Three batteries stand side by side on the aluminium floor of a field robot, forming a block 375 mm wide, 166 mm deep and 24.6 kg in mass. One of these pieces in front of the block and one behind keep it from sliding; that makes 100 a year. Measured from the battery face, the piece's own face stands 3 mm off, and a foam strip, 5 to 20 mm above the floor, fills the gap. Other equipment begins 27 mm from the batteries. M4 screws enter nuts fixed in the 2 mm floor. The hardest braking presses the block against one piece with about 200 N. It is damp under the hood, but sheltered.

The job needs an upright face and a foot to screw down, which is what bought angle already has. I saw it from 20 x 20 x 2 mm 6063-T6, which matches the aluminium floor and needs only two drilled holes.

The 20 mm upright just covers the foam. With the 3 mm gap the foot ends 23 mm from the batteries, inside the 27 mm available.

At 260 mm it reaches 130 mm each side of the middle. The outer batteries are centred at 125 mm, so the stop bears on all three and passes the middle of the outer ones, which therefore cannot swing round its end.

Two 4.5 mm holes lie 110 mm from the middle and 12 mm from the upright face. The 200 N acts about 10 mm above the foot and bends the upright with only about 12 N/mm².

The part in FreeCAD (millimetres):

```python
"""Long battery stop. y = 0 is its upright face, 3 mm off the batteries, and the foot runs away from them toward +y; z = 0 is the floor."""

import FreeCAD as App
import Part
from FreeCAD import Vector

STOP = 20
STOP_LS = (260, 130)
STOP_SCREW = 20
SIDES = (1, -1)
DOWN = Vector(0, 0, -1)

STOP_WALL = 2

length = STOP_LS[0]

points = [(0, 0), (STOP, 0), (STOP, STOP_WALL), (STOP_WALL, STOP_WALL), (STOP_WALL, STOP), (0, STOP), (0, 0)]
outline = Part.makePolygon([Vector(-length / 2, y, z) for y, z in points])
stop = Part.Face(outline).extrude(Vector(length, 0, 0))

holes = [
    Part.makeCylinder(4.5 / 2, STOP_WALL + 2, Vector(side * (length / 2 - STOP_SCREW), 12, STOP_WALL + 1), DOWN)
    for side in SIDES
]

result = stop.cut(holes)
Part.show(result)
```
